One disc at each end of a turning cradle joins it to a slewing ring. It carries 55 kN and up to 22 kN m. Coordinates (x, y) in mm from the turn axis.

Ring side:
- Slewing ring, 920 across: 24 M16 from 0° and two 12 mm dowels at 97.5° and 277.5°, on an 872 circle.
- Brake ring, 1,060 to 1,330 across, gripped on both faces outside 1,190: twelve M10 from 15°, on 1,124.
- The ring's inner screws, on 730, need a key at 291.5°.

Cradle side:
- Guide blocks at (±280, ±220): M10 at 100 x 80; those at +280 also have 12 mm pins at ±50.
- Index bushes, 50 mm, 30 long: x ±105, y −210 to 515 by 145.
- Stop: M20 at (±60, −333 ±36). Clamps: M24 at (±392, −165), each between two 25.4 mm pads welded to the disc.
- Slip ring, 140 across, passes the middle; driving pin, 10 mm, at (0, 90).
- Cable passes (−230, 57). Its fittings: M6 at (−365, 57 ±18), (−425 ±20, 264).

Guides on one face and a slewing ring on the other want two flat, parallel sides. A single plate gives both. It is plasma-cut from 31.75 mm S355 and pressed flat, and the clamps' pads are welded on in short runs, with the disc clamped flat. That still bends it a little, so it is then stress-relieved, straightened to 0.3, drilled, and ground to 31, with 0.375 off each side: the ring side all over, the cradle side up to the pads, which stand 10 mm clear of the guide blocks. Both sides are checked for flatness. The bush seats are milled after that. The guide blocks' pin holes come last: they are drilled and reamed through the blocks, once these are lined up and screwed down.

The 30 mm bushes set the thickness, as they are pressed in over their full length. The diameter is 1,160 mm. That leaves 18 mm outside the brake ring's screw circle, and keeps the disc's edge 15 mm inside the callipers' jaws.

The middle has a 150 mm bore, so the 140 mm flange of the slip ring comes out without taking the disc off. A 30 mm hole lets a key reach the ring's inner screws one by one as the disc turns. The cable has a 140 x 40 mm slot, long enough for it to slant through. Block, stop and clamp screws go into threads in the plate.

The part in build123d (millimetres):

```python
"""Turning disc."""

import math
from functools import cache
from build123d import *

def polar(radius, angle):
    return radius * math.cos(math.radians(angle)), radius * math.sin(math.radians(angle))


def circle_of(count, radius, start=0):
    return [polar(radius, start + 360 * k / count) for k in range(count)]


def grid(xs, ys):
    return [(x, y) for x in xs for y in ys]


def pair(size):
    return -size, size


CLEAR = {3: 3.4, 4: 4.5, 5: 5.5, 6: 6.6, 8: 9, 10: 11, 12: 13.5, 16: 17.5, 20: 22, 24: 25}
FLANGE_DOWEL = (12, 40)
DOWEL_SEAT = FLANGE_DOWEL[0] - 0.03
BLOCK_HOLES = grid(pair(50), pair(40))
BLOCK_DOWELS = grid(pair(50), [0])
SLIP_PIN = (0, 90)
SLIP_PIN_D = 10
OUTER_SCREWS = circle_of(24, 436)
OUTER_DOWELS = circle_of(2, 436, 97.5)
DISC_D = 1160
DISC_T = 31
DISC_BORE, KEY_HOLE, KEY_HOLE_D = 150, polar(365, 291.5), 30  # the slip ring comes out through the bore, and the inner ring's screws are reached through the key hole
BRAKE_SCREWS = circle_of(12, 562, 15)
WINDOW_TOP = -265
OFFSET_Y = 280
OFFSET_BLOCKS = grid(pair(OFFSET_Y), pair(220))
OFFSET_BLOCK_SCREWS = [(x + u, y + v) for x, y in OFFSET_BLOCKS for u, v in BLOCK_HOLES]
STOP_BAR = (360, 110, 38.1)
STOP_BAR_Z = WINDOW_TOP + STOP_BAR[1] / 2
INDEX_X = 105
INDEX_STEP = 145
INDEX_STEPS = 6
SEAT_D = 50
INDEX_SEATS = grid(pair(INDEX_X), [STOP_BAR_Z + k * INDEX_STEP for k in range(INDEX_STEPS)])
STOP_BLOCK, STOP_BLOCK_SCREWS = (230, 136, 38.1), grid(pair(60), pair(36))
STOP_BLOCK_Z = WINDOW_TOP - STOP_BLOCK[1] / 2
CLAMP_Y = 392
CLAMP_Z = -165
SLIDE_R = 75
SLIDE_Y = -500
SLIDE_LOOP_Z = 580
SLIDE_LINKS = (5, 4, 7)
SLIDE_PITCH = 2 * SLIDE_R * math.sin(math.pi / 2 / SLIDE_LINKS[1])
SLIDE_SCREWS = grid([SLIDE_PITCH / 2], pair(20))
SLIDE_ENDS = [[(SLIDE_Y + way * SLIDE_R + y, SLIDE_LOOP_Z - links * SLIDE_PITCH - x) for x, y in SLIDE_SCREWS] for way, links in ((1, SLIDE_LINKS[0]), (-1, SLIDE_LINKS[2]))]
DISC_SLOT = (140, 40)
DISC_SLOT_AT = (-230, 57)
SADDLE_AT = (-365, 57)
SADDLE_SCREWS = grid([0], pair(18))
LOW = (Align.CENTER, Align.CENTER, Align.MIN)
HIGH = (Align.CENTER, Align.CENTER, Align.MAX)
CUT = Mode.SUBTRACT


def top(z):
    return Plane.XY.offset(z)


def under(z):
    return Plane((0, 0, z), x_dir=(1, 0, 0), z_dir=(0, 0, -1))


def shifted(points, by):
    return [(by[0] + x, by[1] + y) for x, y in points]


def flipped(points):
    return [(x, -y) for x, y in points]


def spots(face, points):
    return [face.location * Pos(*p) for p in points]


def holes(face, points, d, depth):
    """Holes sunk into a face; a thread is a hole of its major diameter."""
    with Locations(*spots(face, points)):
        Cylinder(d / 2, depth, align=HIGH, mode=CUT)


MASTER_BLOCKS = OFFSET_BLOCKS[2:]
OFFSET_BLOCK_DOWELS = [at for block in MASTER_BLOCKS for at in shifted(BLOCK_DOWELS, block)]


@cache
def make_turning_disc():
    """Its z runs from the cradle side, at 0, to the ring side."""
    with BuildPart() as part:
        Cylinder(DISC_D / 2, DISC_T, align=LOW)
        face = top(DISC_T)
        holes(face, [(0, 0)], DISC_BORE, DISC_T)
        holes(face, [KEY_HOLE], KEY_HOLE_D, DISC_T)
        with BuildSketch(), Locations(DISC_SLOT_AT):
            SlotOverall(*DISC_SLOT)
        extrude(amount=DISC_T, mode=CUT)
        holes(face, [SLIP_PIN], SLIP_PIN_D + 1, DISC_T)
        holes(under(0), flipped(SLIDE_ENDS[0] + shifted(SADDLE_SCREWS, SADDLE_AT)), 6, 14)
        holes(face, OUTER_DOWELS, DOWEL_SEAT, DISC_T)
        holes(face, OFFSET_BLOCK_DOWELS, FLANGE_DOWEL[0], DISC_T)
        holes(face, OUTER_SCREWS, CLEAR[16], DISC_T)
        holes(face, BRAKE_SCREWS, CLEAR[10], DISC_T)
        holes(face, OFFSET_BLOCK_SCREWS, 10, DISC_T)
        holes(face, [(x, STOP_BLOCK_Z + y) for x, y in STOP_BLOCK_SCREWS], 20, DISC_T)
        holes(face, grid(pair(CLAMP_Y), [CLAMP_Z]), 24, DISC_T)
        holes(face, INDEX_SEATS, SEAT_D, DISC_T)
    return part.part


result = make_turning_disc()
```
